This plate is the floor of a delivery robot's base, 33 mm above the ground. Datum: its centre, x across, y rearward. Fixing points above: battery tunnel (±91, −30) and (±91, 70); battery rails (±50, ±110); two 30 × 30 mm pillars at (±98, −74), M6 threads 8 mm either side in y; M6 tie rods (±135, 42), each with a 30 mm rubber ring resting on the plate. Below: bumper carriers (±26, ±196). Sill screws pass at (±45, ±214). Cables are tied down along x = 0.

Axle clamps (x 115 to 155, y ±22) and wheels (beyond x 157) must drop out downward. Castors sweep R63 about (±155, 155) and (±155, −151). Front and rear, stay within an R997 arc crowning at y ±237.

Each pillar pulls up with 300 N fully laden, double at sills. Floors are mopped. 200 a year.

Most of the job is giving many neighbours one flat reference while leaving holes where wheels come out, so I cut one sheet as a cross. S235, laser cut and powder coated, is enough: each pillar stands 45 mm from the nearest tunnel screw, so 600 N bends the plate with about 27 N m. On half its width there, 113 × 6 mm, that is 40 MPa.

Thickness is set by threads. At 6 mm the tunnel and the bumper carriers screw straight into tapped M5 holes, with no nuts to reach. Everything else passes through clearance holes.

The spine is 156 mm wide. Between y ±91 it widens to 226 mm, which carries the pillars and stops 2 mm short of the axle clamps. Two tongues, 32 mm wide and reaching x ±151, seat the rubber rings and pass 4 mm behind the clamps. Corners are rounded to 6 mm, except at the spine's ends. Three pairs of 4.2 mm holes take cable ties.

CAD program (CadQuery, mm):

```python
"""Bottom plate. Open under the axle clamps, so that a wheel comes out downward."""

import cadquery as cq

HALF_D, BULGE = 240, 1000
WALL = 3  # formed skins
BED_T = 6
TUNNEL_HALF = 74
TUNNEL_SCREWS = [(x, y) for x in (-91, 91) for y in (-30, 70)]
RAIL_X = 50
RAIL_SCREW_Y = 110
PANEL_SCREWS = [(-45, -214), (45, -214)]
BUMPER_SCREWS = [(-26, -196), (26, -196)]
PIVOT_Y = -74
LINING = (16.3, 30, 2)
CARRIER_X = 135
CARRIER_W = 40
PILLAR, PILLAR_SCREWS = (30, 30), [(0, -8), (0, 8)]
PILLAR_FACE = CARRIER_X - CARRIER_W / 2 - LINING[2]
ROD_Y = 42
BUFFER_D = 30
CLEAR = {2: 2.4, 2.5: 2.9, 3: 3.4, 4: 4.5, 5: 5.5, 6: 6.6}  # ISO 273, medium
TIE_HOLE = 4.2
TIE_PITCH = 11
FAR = 1200


def corners(x, y):
    return [(-x, -y), (x, -y), (-x, y), (x, y)]


def both_sides(spots):
    return [(side * x, y) for side in (-1, 1) for x, y in spots]


def both_ends(spots):
    return [(end * x, end * y) for end in (1, -1) for x, y in spots]


def shifted(spots, by):
    return [(x + by[0], y + by[1]) for x, y in spots]


def bulge(y):
    """A disc whose rim bounds one end of the plate."""
    return cq.Workplane("XY").center(0, y).circle(BULGE - WALL - 1).extrude(BED_T)


RODS = both_sides([(CARRIER_X, ROD_Y)])
PILLAR_AT = PILLAR_FACE - PILLAR[0] / 2, PIVOT_Y
FRAME_SCREWS = RODS + both_sides(shifted(PILLAR_SCREWS, PILLAR_AT))
RAIL_SCREWS = corners(RAIL_X, RAIL_SCREW_Y)
BED_TIES = [(x, y) for y in (-120, 0, 120) for x in (-TIE_PITCH / 2, TIE_PITCH / 2)]

cross = (
    cq.Workplane("XY")
    .rect(2 * TUNNEL_HALF + 8, FAR)
    .extrude(BED_T)
    .union(
        cq.Workplane("XY")
        .rect(2 * PILLAR_FACE, PILLAR[1] - 2 * PIVOT_Y + 4)
        .extrude(BED_T)
    )
    .union(
        cq.Workplane("XY")
        .center(0, ROD_Y)
        .rect(2 * CARRIER_X + BUFFER_D + 2, BUFFER_D + 2)
        .extrude(BED_T)
    )
    .edges("|Z")
    .fillet(6)
)

plate = (
    cross.intersect(bulge(BULGE - HALF_D))
    .intersect(bulge(HALF_D - BULGE))
    .faces(">Z")
    .workplane(origin=(0, 0, 0))
    .pushPoints(TUNNEL_SCREWS + both_ends(BUMPER_SCREWS))
    .hole(5)
    .pushPoints(RAIL_SCREWS)
    .hole(CLEAR[5])
    .pushPoints(FRAME_SCREWS)
    .hole(CLEAR[6])
    .pushPoints(both_ends(PANEL_SCREWS))
    .hole(CLEAR[4])
    .pushPoints(BED_TIES)
    .hole(TIE_HOLE)
)

result = plate
```
